In a residual-current breaker, this part ties the toggle's wire link to the contact carrier. On a fault it lets go, so the contacts open even under a held toggle.

Datum: main shaft's axis, contacts closed; x right, z up (mm), angles anticlockwise from x.

- Pivot: 2 mm steel post in a boss of the carrier at (2.4, 7.5).
- Link: 1.2 mm wire entering at (1, 10.5), pushing right with 19 N. Its bend begins 1.4 mm from the boss's face.
- Trip lever's hook: inner face at radius 7.3, edge at 137.5°, reaching anticlockwise. It must hold the latch, and free it with at most 18 N·mm.
- Return stop on the carrier: radius 4.6, 115° to 155°. There the hook must drop back in freely.
- Return spring: coiled round the post from 2 mm off the boss's face; one leg needs a hold.
- Lever's hub: 5.6 mm across.
- 300,000 a year.

The link's line passes 3 mm above the post and the hook acts 7.3 mm from it, so the hook bears 19 x 3 / 7.3 = 8 N. The face under the hook lies nearly square to the shaft's radius, so the lever works mainly against friction: 8 x 0.3 x 7.3 = 17.5 N·mm at a coefficient of 0.3.

On its stop the latch reaches 7° past the hook's edge, about 0.9 mm, with 0.25 mm of radial gap so that the hook can drop in again. An overlap that small must not change with humidity. PBT-GF30 V0 takes up little water, and injection moulding suits the number.

The plate is 1.8 mm thick, to run in the 2 mm beside the spring. The link's bend would foul its outer face, so a 2 mm recess, 0.8 mm deep, surrounds the link's hole. The 1 mm left bears 19 / (1.2 x 1) = 16 MPa. A 1.6 mm peg takes the spring's leg.

The part in OpenSCAD (millimetres):

```openscad
// Latch. x and z start at the main shaft's axis; the face of the carrier's boss lies at y = -10.9, link's bend and spring toward -y.

$fn = 96;

RIB = 1.2;
RUN_D = 2.2;
LINK_PIN = [1, 10.5];
LATCH_POST = [2.4, 7.5];
LINK_D = 1.2;
LINK_Y = -13.7;
ROD_R = 1.4;
LEVER_Y = [-11, -12.8];
CATCH_R = 7.3;
CATCH = 137.5;
CATCH_GAP = 0.25;
LATCH_TIP = 144.5;
REST_R = 4.6;
REST = 155;
LATCH_EYE = 4;
LATCH_PEG = [0.7, 4.6];
SPRING_PEG_D = 1.6;
eps = 0.01;

function polar(r, angle, about = [0, 0]) = about + r * [cos(angle), sin(angle)];

// Extrudes a side view (x, z) from y = root to y = tip.
module layer(root, tip) {
    translate([0, max(root, tip), 0])
        rotate([90, 0, 0])
            linear_extrude(height = abs(tip - root))
                children();
}

module disc(d, centre) {
    translate(centre) circle(d = d);
}

module latch() {
    difference() {
        layer(LEVER_Y[0], LEVER_Y[1])
            difference() {
                union() {
                    polygon([
                        polar(REST_R - 0.8, 70),
                        polar(REST_R - 0.8, 98),
                        polar(REST_R + 0.02, 110),
                        polar(REST_R + 0.02, REST - 35),
                        polar(REST_R + 0.02, REST - 25),
                        polar(REST_R + 0.4, CATCH),
                        polar(CATCH_R - CATCH_GAP, LATCH_TIP),
                        polar(CATCH_R - CATCH_GAP, CATCH - 4),
                        polar(LATCH_EYE / 2 - 0.1, 160, LINK_PIN),
                        LATCH_POST
                    ]);
                    disc(4.4, LATCH_POST);
                    disc(LATCH_EYE, LINK_PIN);
                }
                disc(RUN_D, LATCH_POST);
                disc(LINK_D + 0.15, LINK_PIN);
            }
        // relief for the link's bend
        layer(LEVER_Y[1] - eps, LINK_Y + ROD_R + 0.3)
            disc(2, LINK_PIN);
    }
    layer(LEVER_Y[1] + eps, LEVER_Y[1] - RIB)
        disc(SPRING_PEG_D, LATCH_PEG);
}

latch();
```
